This is the fixed lowest tube of a telescopic air mast, and the cylinder for the stage inside it. Heights are from its foot.

- The piston's seal and guide ring run in a 132 mm bore. The piston's top stands at 86 mm when nested and rises by 1,000 mm.
- The stage's upper guide sits on the tube's top. Raised, it must be at least 400 mm above the piston's top.
- The foot stands on a base with a pilot 133.8 mm across and 18 mm high, an O-ring at 29 mm, and four M6 threads at 12 mm.
- A plastic ring bored 140.8 mm, in the 152 mm hole of a fixed plate, steadies the tube at 1,000 mm. At 100 km/h, wind on the head (1.34 kN m) and on the raised tubes (0.55 kN m) bends it there with 1.9 kN m.
- A collar round the top is held by six dowel-ended screws, 20 mm below the end.
- Air at up to 2 bar. Rain may collect above the raised piston and must drain.
- 24 a year.

A seal needs a smooth, round bore, so I use stock drawn tube in 6063-T6, 140 × 4 mm, and leave the bore as drawn. Bending makes 1.9 kN m / 56,500 mm³ = 34 MPa, and 2 bar only 3 MPa of hoop stress. The bore is anodised for wear; the outside is also painted.

Its length is 86 + 1,000 + 424 = 1,510 mm, where the last figure is the guided overlap. The top is faced, because the collar and guide sit on it.

The foot is counterbored to 134 mm for 19 mm, past the four 6.2 mm screw holes, and then narrows over 3 mm. Seals thus enter without touching a hole's edge and climb an easy slope.

A 5 mm weep hole at 1,088 mm lies level with the raised piston's top. Six 5.6 mm holes near the top take the screws' dowels. They are drilled last, through the tube's own collar, so that all six fit.

CAD program (build123d, mm):

```python
"""Mast tube 140."""

import math
from collections import namedtuple
from build123d import *

X = Vector(1, 0, 0)
SIDES = (-1, 1)  # right (-y) and left (+y)
Hole = namedtuple("Hole", "at along d depth tap thread ream", defaults=(0, 0, False))


def sin(angle):
    return math.sin(math.radians(angle))


def cos(angle):
    return math.cos(math.radians(angle))


def tan(angle):
    return math.tan(math.radians(angle))


def polar(radius, angle, z=0):
    return Vector(radius * cos(angle), radius * sin(angle), z)


def clear(at, along, d, through, ream=False):
    """A plain hole through that much material."""
    return Hole(Vector(at), along, d, through + 1, ream=ream)


TUBES = (140, 120, 100, 80, 60)
TUBE_WALL = 4
TUBE_LENGTH = 1510
STROKE = 1000
KEY_W = 10
KEY_H = 3
KEY_SKIM = 0.5
SKIRT = 40
COLLAR_H = 40
BUMPER_T = 6
FOOT_RELIEF, FOOT_DEPTH, FOOT_LEAD = 1, 19, 3  # each tube's foot is counterbored past its screw holes; the seals enter there untouched, and climb a lead-in of 18 degrees
NEST = SKIRT + COLLAR_H + BUMPER_T  # each stage stands this much above the last
SPIGOT = 40
SCREW_ANGLES, PISTON_SCREW_Z = (45, 135, 225, 315), 12
COLLAR_ANGLES = range(0, 360, 60)
COLLAR_SCREW_Z = -20
DOG_D = 5.5
WEEP_D, WEEP_Z = 5, NEST + STROKE + 2  # level with the top of the raised piston
LATCH_Z = 16
NOTCH_H = 14
NOTCHES = [TUBE_LENGTH - NEST + LATCH_Z - out for out in (STROKE, 0)]  # raised and nested


def turned(profile, mode=Mode.ADD, fillets=None):
    """A profile of (radius, z) turned about z; fillets: the radius at some of its corners."""
    with BuildSketch(Plane.XZ) as half:
        Polygon(*profile, align=None)
        for corner, radius in (fillets or {}).items():
            fillet(half.vertices().sort_by_distance((*corner, 0))[0], radius)
    revolve(half.sketch, axis=Axis.Z, mode=mode)


def block(low, high, mode=Mode.ADD):
    with Locations((Vector(low) + Vector(high)) / 2):
        Box(*(abs(v) for v in Vector(high) - Vector(low)), mode=mode)


def drilled(holes):
    """Each hole with its drill point; a thread is drawn plain at its major diameter."""
    for hole in holes:
        mouth = [(hole.tap / 2, 0), (hole.tap / 2, hole.thread), (hole.d / 2, hole.thread)] if hole.tap else [(hole.d / 2, 0)]
        place = Plane(hole.at, z_dir=hole.along)
        with BuildSketch(Plane(place.origin, x_dir=place.x_dir, z_dir=-place.y_dir)) as half:
            Polygon((0, 0), *mouth, (hole.d / 2, hole.depth), (0, hole.depth + hole.d / 2 / tan(59)), align=None)
        revolve(half.sketch, axis=Axis(hole.at, hole.along), mode=Mode.SUBTRACT)


def bore_radius(d):
    return d / 2 - TUBE_WALL


def tube_holes(d):
    """The top tube holds no air, and drains at its foot."""
    holes = [clear(polar(d / 2, a, PISTON_SCREW_Z), -polar(1, a), 6.2, TUBE_WALL + 1) for a in SCREW_ANGLES]
    return holes + [clear((d / 2, 0, SPIGOT + WEEP_D / 2 if d == TUBES[-1] else WEEP_Z), -X, WEEP_D, TUBE_WALL)]


def dog_holes(d):
    return [clear(polar(d / 2, a, TUBE_LENGTH + COLLAR_SCREW_Z), -polar(1, a), DOG_D + 0.1, TUBE_WALL) for a in COLLAR_ANGLES]


def foot_line(d):
    """The counterbore and its lead-in."""
    r = bore_radius(d)
    return [(r + FOOT_RELIEF, 0), (r + FOOT_RELIEF, FOOT_DEPTH), (r, FOOT_DEPTH + FOOT_LEAD)]


def key_cuts():
    """Where the keys are cut away: both latch notches, and the seat of the collar."""
    return [*((z - NOTCH_H / 2, z + NOTCH_H / 2) for z in NOTCHES), (TUBE_LENGTH - SKIRT - 2, TUBE_LENGTH)]


d = TUBES[0]

keyed = d != TUBES[0]
with BuildPart() as tube:
    with BuildSketch():
        Circle(d / 2)
        if keyed:
            Rectangle(KEY_W, d + 2 * KEY_H)
        Circle(d / 2 - TUBE_WALL, mode=Mode.SUBTRACT)
    extrude(amount=TUBE_LENGTH)
    turned([(0, 0), *foot_line(d), (0, FOOT_DEPTH + FOOT_LEAD)], Mode.SUBTRACT)
    for low, high in key_cuts() * keyed:
        for s in SIDES:
            block((-2 * KEY_W, s * (d / 2 - KEY_SKIM), low), (2 * KEY_W, s * d, high), Mode.SUBTRACT)
    drilled(tube_holes(d) + dog_holes(d))

result = tube.part
```
